At the very front of a small electric aircraft, one nut clamps the propeller and forms the nose of the spinning parts.

- The propeller's hub is nylon, 20 mm across, with a flat front face (z 0) and a 5.1 mm bore.
- An M5 × 0.8 stud stands 7.5 mm out of that face.
- The drive torque of 0.15 N m passes by friction between the hub and a 15 mm flange behind it. The hub is cored there and touches at a mean radius of about 4.5 mm.
- It turns at 9,000 rpm, so it must run true.
- Users change propellers in the field with an open spanner.
- No sharp point or edge toward people in front.
- Outdoors, and in full view.
- 100 a year.

Running true at 9,000 rpm calls for a turned part, and aluminium 6061-T6 keeps the nose light while holding an M5 thread.

Friction at a mean radius of 4.5 mm, with a coefficient of 0.2, needs 0.15 / (0.2 × 0.0045) = 170 N of clamping. A spanner reaches that easily. The 14 mm seat spreads the force on the nylon hub.

The thread is 9 mm deep in a 10.5 mm hole, so the 7.5 mm stud never bottoms before the hub is tight. A small chamfer at the mouth helps it start.

Outside, a 2.5 mm rim runs into an arc of 26 mm radius and ends, 18 mm out, in a flat 2.4 mm across instead of a point. Two flats, 12 mm apart and 9 mm long, are milled for a standard spanner. They lie opposite each other, so balance is kept. The surface is polished.

The part in FreeCAD (millimetres):

```python
"""Spinner nut."""

import math
import FreeCAD as App
import Part
from FreeCAD import Vector

STUD_D = 5
SPINNER_D, SPINNER_LONG, SPINNER_RIM, SPINNER_ARC, SPINNER_TIP = 14, 18, 2.5, 26, 1.2
SPINNER_THREAD, SPINNER_DRILLED, SPINNER_FLATS = 9, 10.5, (12, 9)  # for a 12 mm spanner
M5_DRILL = 4.2
BREAK = 0.3  # chamfer at the mouth of the threaded hole


def drilled(d, depth):
    """A blind hole up from z = 0, with the point of a 118 degree drill."""
    point = Part.makeCone(d / 2, 0, d / 2 / math.tan(math.radians(59)), Vector(0, 0, depth))
    return Part.makeCylinder(d / 2, depth).fuse(point)


def lead_in(d):
    """The chamfer at the mouth of a hole that goes up from z = 0."""
    return Part.makeCone(d / 2 + BREAK, d / 4, d / 4 + BREAK)


r = SPINNER_D / 2
rim = Vector(r, 0, SPINNER_RIM)
tip = Vector(SPINNER_TIP, 0, SPINNER_LONG)

# the flank bulges outwards between rim and tip
chord = tip - rim
sagitta = SPINNER_ARC - math.sqrt(SPINNER_ARC**2 - (chord.Length / 2) ** 2)
outward = Vector(chord.z, 0, -chord.x).normalize()
middle = (rim + tip) * 0.5 + outward * sagitta

lines = Part.makePolygon([tip, Vector(0, 0, SPINNER_LONG), Vector(0, 0, 0), Vector(r, 0, 0), rim])
flank = Part.Arc(rim, middle, tip).toShape()
profile = Part.Face(Part.Wire(lines.Edges + [flank]))
nut = profile.revolve(Vector(0, 0, 0), Vector(0, 0, 1), 360)

nut = nut.cut(Part.makeCylinder(STUD_D / 2, SPINNER_THREAD))  # M5
nut = nut.cut(drilled(M5_DRILL, SPINNER_DRILLED))
nut = nut.cut(lead_in(STUD_D))
for x in (SPINNER_FLATS[0] / 2, -SPINNER_FLATS[0] / 2 - r):
    nut = nut.cut(Part.makeBox(r, SPINNER_D, SPINNER_FLATS[1], Vector(x, -r, 0)))

result = nut
Part.show(result)
```
